Rain and spray lie on the flat aluminium deck of a cleaning robot, and this upstand must keep them out of its battery hatch while giving the lid's gasket an edge to close on. Measured from the hatch's centre on the deck, the opening is 396 x 228 mm with 10.5 mm corners, the lid's underside closes 14 mm above the deck, and its soft foam gasket is 12 mm wide and 6.35 mm thick, centred on a 405 x 237 mm rectangle with 15 mm corners, and should be squeezed to about 4 mm. Nothing may stand further out than 210 mm lengthwise or 130 mm sideways, where the lid's fittings begin, and 300 are needed a year.

The gasket's middle line is the line to follow, so I bend a 3 x 10 mm flat bar of 5052 to 405 x 237 mm with 15 mm corners. Bent across its 3 mm thickness, the bar takes that radius easily. Folding an upstand out of the deck itself would leave four open corners to fill.

The 10 mm height leaves 4 mm under the lid, which squeezes the foam by 2.35 mm. The 3 mm edge sits in the middle of the 12 mm strip, with 4.5 mm to spare on each side for a lid that closes slightly off.

The bar's inner face stands 3 mm back from the opening, so there is sheet under it for the weld to the deck. Its ends meet in the middle of a long side with a 0.4 mm gap, away from the bends, and the weld closes it.

The part in FreeCAD (millimetres):

```python
"""Hatch rim."""

import FreeCAD as App
import Part
from FreeCAD import Vector

HATCH_L = 405
HATCH_W = 237
HATCH_R = 15
RIM_T, RIM_H, RIM_GAP = 3, 10, 0.4


def rounded_box(length, width, height, radius):
    box = Part.makeBox(length, width, height, Vector(-length / 2, -width / 2, 0))
    upright = [e for e in box.Edges if e.BoundBox.ZLength > height / 2]
    return box.makeFillet(radius, upright)


outer = rounded_box(HATCH_L + RIM_T, HATCH_W + RIM_T, RIM_H, HATCH_R + RIM_T / 2)
inner = rounded_box(HATCH_L - RIM_T, HATCH_W - RIM_T, RIM_H, HATCH_R - RIM_T / 2)
rim = outer.cut(inner)

gap = Part.makeBox(RIM_GAP, 2 * RIM_T, RIM_H, Vector(-RIM_GAP / 2, -HATCH_W / 2 - RIM_T, 0))
rim = rim.cut(gap)  # butt joint

result = rim
Part.show(result)
```
